Design the outer skin for one side of a prosthetic thumb's first segment; a mirrored piece covers the other side and meets it at y = 0. The knuckle's axis is the origin, with x toward the palm, y outward and z along the thumb. A steel side plate, which carries all the load, has its outer face at y = 6.3. M1.6 countersunk screws with 3 mm heads enter at z = 0 and z = 39.

A front cover begins at x = 6.6 between z = 11.3 and about 30.6. Its tab runs out through this piece's side from x = 4.8 forward at z = 25.5 to 28.5. Inside, a link moves between y = 4.04 and 5.25, and the thumb's tip folds in from above. Expect handling and light knocks. Fifty a year.

The steel plate carries the load, so the shell only has to look smooth, keep fingers out and stay on. Powder-printed PA12, tumbled, gives the curved skin without a mould.

The side wall is 1.4 mm thick, from the plate at y = 6.3 to the skin at 7.7. That is just enough to sink an M1.6 head below the surface and keep nylon under it.

Between z = 10.5 and 34 the shell turns inward and closes the back up to the middle, with 0.05 mm left to the seam's plane. Above and below that it is open, so the tip can fold and the knuckle can turn. A notch at the lower end of the back wall lets the link pass.

The front edge stops at x = 6.4 and leaves an even 0.2 mm seam to the cover. A notch with the same 0.2 mm gap lets the cover's tab come out flush.

The model, in build123d:

```python
"""Thumb right shell."""

import functools
from build123d import *

CUT = Mode.SUBTRACT
KEEP = Mode.INTERSECT
FAR = 60                                # reach of a cut that runs right out of a piece
SUNK_M1_6 = (1.8, 3.2)
FIRST = 39                              # knuckle to middle joint
PLAY = 0.2                              # round a sintered piece
SHEET_T = 0.91
SHELL_IN, SHELL_HALF, SHELL_R = 6.3, 7.7, 4.3
PLATE_IN = SHELL_IN - SHEET_T
SEGMENT_ROWS = [(-6, -5.8, 7.8), (11, -6.5, 8.3), (30, -7.4, 8.5), (48, -6.6, 8)]    # z, back, front
SEAM_X, SEAM_GAP = 6.4, 0.2
CHEEK_R, PLATE_R = 4.3, 3.7
BACK_WALL_X, BACK_WALL_Z, LINK_NOTCH_Z = -5.3, (10.5, 34), 12.6
COVER_Z = (11.3, 30.6)
CLIP_X, CLIP_Z = 4.8, (25.5, 28.5)      # the cover's tab, which comes out through the shell's side
LINK_Y = 4.04
HEAD_D, HEAD_Y, HEAD_RIM = 3, 7.6, 0.3  # countersunk M1.6, with a head 1 high


def brick(x, y, z, mode=Mode.ADD):
    """A box between limits."""
    with Locations((min(x), min(y), min(z))):
        Box(*(abs(b - a) for a, b in (x, y, z)), align=Align.MIN, mode=mode)


def rod(d, start, way, length, mode=Mode.ADD, end_d=None):
    """A cylinder, or a cone that ends at end_d, from start along way."""
    plane = Plane(start, z_dir=way)
    add(Solid.make_cylinder(d / 2, length, plane) if end_d is None else Solid.make_cone(d / 2, end_d / 2, length, plane), mode=mode)


def countersunk(d, head, start, way, depth):
    """A clearance hole with a 90 degree seat."""
    rod(d, start, way, depth, CUT)
    rod(head, start, way, (head - d) / 2, CUT, end_d=d)
    rod(head, start, -Vector(way), 1, CUT)


def outline(*corners):
    """A face through corners (u, v) or (u, v, radius)."""
    with BuildSketch() as sketch:
        with BuildLine():
            Polyline(*[c[:2] for c in corners], close=True)
        make_face()
        for c in corners:
            if len(c) == 3:
                fillet(sketch.vertices().sort_by_distance((c[0], c[1], 0))[0], c[2])
    return sketch.face()


def across(face, y0, y1, mode=Mode.ADD):
    """Extrudes a side view (x, z) from y0 to y1."""
    extrude(Plane.XZ.offset(-y0) * face, amount=y1 - y0, dir=(0, 1, 0), mode=mode)


def upward(face, z0, z1, mode=Mode.ADD):
    """Extrudes a plan (x, y) from z0 to z1."""
    extrude(Plane.XY.offset(z0) * face, amount=z1 - z0, dir=(0, 0, 1), mode=mode)


def rounded_box(x, y, r):
    return outline((x[0], y[0], r), (x[1], y[0], r), (x[1], y[1], r), (x[0], y[1], r))


@functools.cache
def segment_skin(inset=0.0):
    half = SHELL_HALF - inset
    return Solid.make_loft([(Plane.XY.offset(z) * rounded_box((back + inset, front - inset), (-half, half), SHELL_R - inset)).outer_wire() for z, back, front in SEGMENT_ROWS])


@functools.cache
def make_right_shell():
    with BuildPart() as shell:
        add(segment_skin())
        side_view = outline((-CHEEK_R, -CHEEK_R, CHEEK_R - 0.1), (CHEEK_R, -CHEEK_R, CHEEK_R - 0.1), (4.9, COVER_Z[0] - 0.4, 0.8), (SEAM_X, COVER_Z[0] - 0.2), (SEAM_X, COVER_Z[1] + 0.6),
                            (2.8, FIRST + 7.3, 4.5), (-6.6, FIRST + 7.3, 3), (-6.2, BACK_WALL_Z[1]), (-9, BACK_WALL_Z[1]), (-9, BACK_WALL_Z[0]), (-5.1, BACK_WALL_Z[0]))
        across(side_view, 0.05, FAR, KEEP)
        upward(outline((BACK_WALL_X, -1), (FAR, -1), (FAR, SHELL_IN), (-PLATE_R - PLAY, SHELL_IN), (BACK_WALL_X + PLAY, PLATE_IN - 0.1), (BACK_WALL_X, 4.6)), -FAR, FAR, CUT)
        brick((-FAR, FAR), (-1, PLATE_IN + 0.1), (BACK_WALL_Z[1], FAR), CUT)
        brick((-FAR, FAR), (-1, SHELL_IN), (-FAR, BACK_WALL_Z[0]), CUT)
        brick((-FAR, FAR), (LINK_Y - PLAY, PLATE_IN + 0.1), (-FAR, LINK_NOTCH_Z), CUT)
        for z in (0, FIRST):
            countersunk(*SUNK_M1_6, (0, HEAD_Y - HEAD_RIM + (SUNK_M1_6[1] - HEAD_D) / 2, z), (0, -1, 0), 2)
    return shell.part


with BuildPart() as shell:
    add(make_right_shell())
    brick((CLIP_X - SEAM_GAP, FAR), (0, FAR), (CLIP_Z[0] - SEAM_GAP, CLIP_Z[1] + SEAM_GAP), CUT)

result = shell.part
```
